A thin steel strip, 39 mm wide, covers the top of a linear slide, and at each end of the carriage this part lifts it over the carriage as that moves. Lengths are from the carriage's middle, heights from the flat bed the part stands on. The bed runs from 22 to 36.5 mm, with M2.5 threads 4.9 mm deep at 33.5 mm, 7 mm either side of centre. The strip should be 11 mm high up to 18 mm out, then come down on two opposed arcs of 42 mm radius to lie at 4 mm by 52 mm. It presses with about 5 N and slides at 500 mm/s. Two disc magnets, 6 × 2 mm, help to draw it down and need a home near the tip. The part moves in a 32 mm slot and must end by 50 mm. Yearly need: 3,000.

Steel slides over it all day, so it is moulded in PA6, a tough bearing plastic, with 1° of draft.

A saddle 8 mm long carries the strip across the full 30 mm width, which leaves 1 mm a side in the slot. Its top follows the 42 mm arc and its leading edge is rounded, so the strip lies on a surface and not on a corner. Underneath it is hollow, with 1.8 mm walls and a 2 mm skin, to keep the moulding even and leave plastic for wear.

The 1.8 mm base reaches to 48 mm, past the end of the bed. Three ribs, 1.6 mm thick, follow the ramp, with the screw heads between them.

The magnets are glued into cups at 43.5 mm, as loose ones would jump up to the strip. The strip passes there about 1 mm above them, close enough to be pulled without touching.

CAD program (CadQuery, mm):

```python
"""Strip guide. y runs from the carriage's middle, and the bed lies at z = 46. An arched saddle of the guide's whole width lifts the strip over the carriage. Three ribs lead up to it, and two magnets in the tip draw the strip down again."""

import math
import cadquery as cq

CLEARANCE = {2.5: 2.9, 3: 3.4, 4: 4.5}
COVER_Z = 50
LIFT, CREST_Y, RAMP_R, RAMP_ANGLE = 7, 18, 42, 23  # the strip's wave over the carriage
RAMP_SIN, RAMP_COS = math.sin(math.radians(RAMP_ANGLE)), math.cos(math.radians(RAMP_ANGLE))
RAMP_FLAT = (LIFT - 2 * RAMP_R * (1 - RAMP_COS)) / RAMP_SIN
FOOT_Y = CREST_Y + 2 * RAMP_R * RAMP_SIN + RAMP_FLAT * RAMP_COS
BRIDGE_L = 44
NECK_W = 30
DRAFT = 1
GUIDE_Z = 46
GUIDE_T = 1.8
GUIDE_RIB = 1.6
GUIDE_X = 7
GUIDE_SCREW_Y = 33.5
GUIDE_START, GUIDE_END, GUIDE_FLOOR = BRIDGE_L / 2 + 0.5, 48, GUIDE_Z + GUIDE_T
SADDLE_L, SADDLE_SKIN, SADDLE_EDGE = 8, 2, 0.6  # the strip bears on the saddle's middle with about 5 N
DISC_MAGNET_D, DISC_MAGNET_T, DISC_MAGNET_Y, MAGNET_CUP_D = 6, 2, 43.5, 8.4


def ramp(above=0):
    """The arcs, in y and z, on which the strip comes down from its crest; above: a parallel line so much higher."""

    def upper(angle):
        a, r = math.radians(angle), RAMP_R + above
        return CREST_Y + r * math.sin(a), COVER_Z + LIFT - RAMP_R + r * math.cos(a)

    def lower(angle):
        a, r = math.radians(angle), RAMP_R - above
        return FOOT_Y - r * math.sin(a), COVER_Z + RAMP_R - r * math.cos(a)

    return (
        cq.Workplane("YZ")
        .moveTo(*upper(0))
        .threePointArc(upper(RAMP_ANGLE / 2), upper(RAMP_ANGLE))
        .lineTo(*lower(RAMP_ANGLE))
        .threePointArc(lower(RAMP_ANGLE / 2), lower(0))
    )


def under_strip(gap=0):
    """The room under the strip's far ramp, up to a gap below it."""
    return (
        ramp(-gap)
        .lineTo(FOOT_Y, GUIDE_Z)
        .lineTo(CREST_Y, GUIDE_Z)
        .close()
        .extrude(NECK_W, both=True)
    )


def rounded_block(width, length, radius, y, height):
    """A drafted block with rounded corners, standing on the bed."""
    outline = cq.Sketch().rect(width, length).vertices().fillet(radius)
    return cq.Workplane("XY", origin=(0, y, GUIDE_Z)).placeSketch(outline).extrude(height, taper=DRAFT)


length, middle, saddle = GUIDE_END - GUIDE_START, (GUIDE_START + GUIDE_END) / 2, GUIDE_START + SADDLE_L / 2

hollow = rounded_block(
    NECK_W - 2 * GUIDE_T, SADDLE_L - 2 * GUIDE_T, 0.8, saddle, COVER_Z + LIFT - GUIDE_Z
).intersect(under_strip(SADDLE_SKIN))

rib_l = GUIDE_END - saddle - GUIDE_RIB / 2
ribs = (
    cq.Workplane("XY", origin=(0, 0, GUIDE_FLOOR))
    .pushPoints([(k * (NECK_W / 2 - GUIDE_T), saddle + rib_l / 2) for k in (-1, 0, 1)])
    .rect(GUIDE_RIB, rib_l)
    .extrude(COVER_Z + LIFT - GUIDE_FLOOR, taper=DRAFT)
)

cups = (
    cq.Workplane("XY", origin=(0, 0, GUIDE_FLOOR))
    .pushPoints([(s * GUIDE_X, DISC_MAGNET_Y) for s in (-1, 1)])
    .circle(MAGNET_CUP_D / 2)
    .extrude(DISC_MAGNET_T, taper=DRAFT)
)

guide = (
    rounded_block(NECK_W, SADDLE_L, 1, saddle, COVER_Z + LIFT - GUIDE_Z)
    .union(ribs)
    .intersect(under_strip())
    .edges("|X")
    .edges(">Z")
    .fillet(SADDLE_EDGE)
    .union(rounded_block(NECK_W, length, 1, middle, GUIDE_T))
    .cut(hollow)
    .union(cups)
)
guide = (
    guide.copyWorkplane(cq.Workplane("XY", origin=(0, 0, GUIDE_FLOOR + DISC_MAGNET_T)))
    .pushPoints([(s * GUIDE_X, DISC_MAGNET_Y) for s in (-1, 1)])
    .hole(DISC_MAGNET_D + 2 * 0.08, DISC_MAGNET_T)
)
guide = (
    guide.copyWorkplane(cq.Workplane("XY", origin=(0, 0, GUIDE_FLOOR)))
    .pushPoints([(s * GUIDE_X, GUIDE_SCREW_Y) for s in (-1, 1)])
    .hole(CLEARANCE[2.5])
)

result = guide
```
